This is a lift-out bin for tubes and tips under the lid of a laboratory instrument: at least 3 litres, 1 kg of contents, 600 a year. It has to come straight up by hand, without tools, and stand ethanol.

Datum: the plane it rests on, z = 0; x forward, y right.

- Front: a panel with faces at x = 195.7 and 198. Its top edge is at z = 2, with a notch 100.8 wide, centred on y = 0, down to z = 0.
- Rear: a ledge at z = 0, y = 6 to 56, reaching forward to x = -188; and a 4.2 mm peg, top at z = 0, at y = -68.5, reaching to x = -195.
- Two flat dividers, 3 thick, will be welded in at x = ±61.

Room: rear flange at x = -202, left wall at y = -82.4, pumps from y = 82.5, a deck edge at y = 76 around z = -70, hoses below z = -105, lid ribs above z = 23.

A tub this size would need a large injection mould, so it is thermoformed from polypropylene sheet, which takes ethanol and can be welded to dividers of the same plastic. The sheet starts at 4 mm and, drawn 95 deep, averages about 1.5 in the tub, under the nominal 2; the flat rim stays nearer 4.

Forming asks for draft and round corners: the walls lean 3 degrees, the inside corners are R20 in plan and R12 at the floor. The inside is 364 x 140 at the top and holds about 4.5 litres.

The flat rim does the locating. At the front a tongue 100 wide lies in the panel's notch with 0.4 play each side, and the rest of the rim stops 1.4 short of the panel. At the rear the rim overlaps the ledge by about 12 mm and the peg by 5.5. Round reliefs of 7 mm beside the tongue let the trimming cutter turn. The bin's floor ends at z = -95, above the hoses.

The model, in build123d:

```python
"""Bin."""

from build123d import *

CUT = Mode.SUBTRACT
FRONT = 202
BIN_X = 4
BIN_L = 368
BIN_W = 144
BIN_DEEP = 95
BIN_T = 2
BIN_R = 12
BIN_DRAFT = 3
BIN_RIM = (-200.5, 194.3, -80, 82)
TONGUE_W = 100


def block(x0, x1, y0, y1, z0, z1, mode=Mode.ADD):
    with Locations(((x0 + x1) / 2, (y0 + y1) / 2, (z0 + z1) / 2)):
        Box(abs(x1 - x0), abs(y1 - y0), abs(z1 - z0), mode=mode)


def rod(d, z0, z1, mode=Mode.ADD):
    with Locations((0, 0, (z0 + z1) / 2)):
        Cylinder(d / 2, abs(z1 - z0), mode=mode)


def bores(d, places, deep=12):
    with Locations(*places):
        rod(d, -deep, deep, CUT)


def tub(grow):
    """The bin's room from the top of its rim down, grown by so much."""
    with BuildPart() as p:
        with BuildSketch(Plane.XY.offset(BIN_T)):
            RectangleRounded(BIN_L - 2 * (BIN_T - grow), BIN_W - 2 * (BIN_T - grow), BIN_R + 8 + grow)
        extrude(amount=-BIN_DEEP - grow, taper=BIN_DRAFT)
        fillet(p.edges().group_by(Axis.Z)[0], BIN_R + grow)
    return p.part


with BuildPart() as p:
    block(*BIN_RIM, 0, BIN_T)
    fillet(p.edges().filter_by(Axis.Z), 8)
    block(0, FRONT + 2 - BIN_X, -TONGUE_W / 2, TONGUE_W / 2, 0, BIN_T)
    bores(7, [(BIN_RIM[1], s * (TONGUE_W / 2 + 3.5)) for s in (-1, 1)])  # reliefs for the cutter
    add(tub(BIN_T))
    add(tub(0), mode=CUT)

result = p.part
```
